- Holds a stereo camera inside the nose of a delivery robot. Two per robot, left and right, 6,000 a year; one piece should serve both sides.
- Datum: floor under the camera's window, y to the rear, mm.
- Camera: 48 x 18 x 14, 30 g. The middle of its front face sits at y = 10, z = 97 and looks forward and 35° upward. Two M3 threads in its back, 14 either side of the middle.
- Chassis: two M4-tapped bosses at x = ±8, y = 31, tops at z = 48.
- A casting wall rises beside the foot, 17 from the middle at y = 37; on one side for the left camera, on the other for the right.
- Screwed down from above. Indoor, some damp.

A 30 g camera asks for little strength, only a fixed angle. Sheet steel DC01, 2 mm thick, laser-cut and bent twice, gives that, and zinc plating deals with the damp.

The foot lies on the two bosses and runs forward to the first bend. From there a leg rises to about z = 78, and the second bend leans the camera's seat back by 35°. The foot points to the rear, away from the camera, so a key reaches both M4 screws from above.

The seat is 38 mm wide for the M3 screws at ±14 mm. The foot cannot be: half of 38 is 19 mm, and the casting wall stands at 17. I narrow it to 28 mm and widen the leg only above z = 64. The outline is symmetric, so the same piece fits left and right.

CAD program (build123d, mm):

```python
"""Camera bracket."""

import math
from build123d import *

WALL = 3  # moulded covers
STRIP_TOP = 48
SLOT_FLOOR = 121
SLOT_BACK = -148
SLOT_SLOPE = 20
EYE_X = 92
EYE_Y = -191
EYE_YAW = 15
EYE_TILT, EYE_BEHIND, EYE_UNDER = 55, 10, 5.5  # each camera looks out from behind and under its window
EYE_FOOT_SCREWS = ((-8, 31), (8, 31))  # from under the window's middle
THIN_SHEET = 2
BASE = (Align.CENTER, Align.CENTER, Align.MIN)
SIDES = (-1, 1)
SLOT_FLOOR_AT = Location((0, SLOT_BACK, SLOT_FLOOR), (SLOT_SLOPE, 0, 0))
EYE_DOWN = (EYE_Y - SLOT_BACK) / math.cos(math.radians(SLOT_SLOPE))
EYES = [SLOT_FLOOR_AT * Location((s * EYE_X, EYE_DOWN, -WALL), (0, 0, s * EYE_YAW)) for s in SIDES]
EYE_LENS = Location((0, EYE_BEHIND, EYES[0].position.Z - EYE_UNDER), (EYE_TILT, 0, 0))


def tan(degrees):
    return math.tan(math.radians(degrees))


def upward(spots, z):
    return [Pos(x, y, z) for x, y in spots]


def boss(places, d, length, draft=0.0, mode=Mode.ADD):
    """A post along each place's z, d across at the place; it widens by the draft."""
    with Locations(*places):
        if draft:
            Cone(d / 2, d / 2 + length * tan(draft), length, align=BASE, mode=mode)
        else:
            Cylinder(d / 2, length, align=BASE, mode=mode)


def bore(places, d, length, draft=0.0):
    boss(places, d, length, draft, Mode.SUBTRACT)


def bent(points, thickness, plane=Plane.YZ):
    """The section of a bent sheet whose middle runs through the points; the inside radius is one thickness."""
    line = [Vector(p) for p in points]
    ways = [(b - a).normalized() for a, b in zip(line, line[1:])]
    lefts = [Vector(-w.Y, w.X) for w in ways]
    mitres = [lefts[0], *((p + q) / (1 + p.dot(q)) for p, q in zip(lefts, lefts[1:])), lefts[-1]]
    face = Face(Wire.make_polygon([p - m * thickness / 2 for p, m in zip(line, mitres)] + [p + m * thickness / 2 for p, m in zip(line, mitres)][::-1]))
    for p, m, a, b in zip(line[1:], mitres[1:], ways, ways[1:]):
        inward = m * math.copysign(thickness / 2, a.cross(b).Z)
        for corner, radius in ((p + inward, thickness), (p - inward, 2 * thickness)):
            face = face.fillet_2d(radius, [face.vertices().sort_by_distance(corner)[0]])
    return plane.location * face


CAMERA_SIZE = (48, 18, 14)
CAMERA_SCREW = 14

t, seat = THIN_SHEET, EYE_LENS * Pos(0, 0, -CAMERA_SIZE[2])
knee, top = ((seat * Pos(0, y, -t / 2)).position for y in (-13, 7))
(x, y), foot, wide = EYE_FOOT_SCREWS[1], STRIP_TOP + t / 2, CAMERA_SCREW + 5
side = [(x + 6, STRIP_TOP - 1), (x + 6, knee.Z - 14), (wide, knee.Z - 7), (wide, top.Z + 5)]  # the foot is narrow, to clear the casting wall
with BuildPart() as bracket:
    extrude(bent([(y + 6.5, foot), (knee.Y, foot), (knee.Y, knee.Z), (top.Y, top.Z)], t), amount=wide + 1, both=True)
    with BuildSketch(Plane.XZ):
        Polygon(*side, *[(-u, z) for u, z in side[::-1]], align=None)
    extrude(amount=-60, mode=Mode.INTERSECT)
    bore(upward(EYE_FOOT_SCREWS, STRIP_TOP), 4.5, t)
    bore([seat * Pos(s * CAMERA_SCREW, 0, -t) for s in SIDES], 3.4, t)

result = bracket.part
```
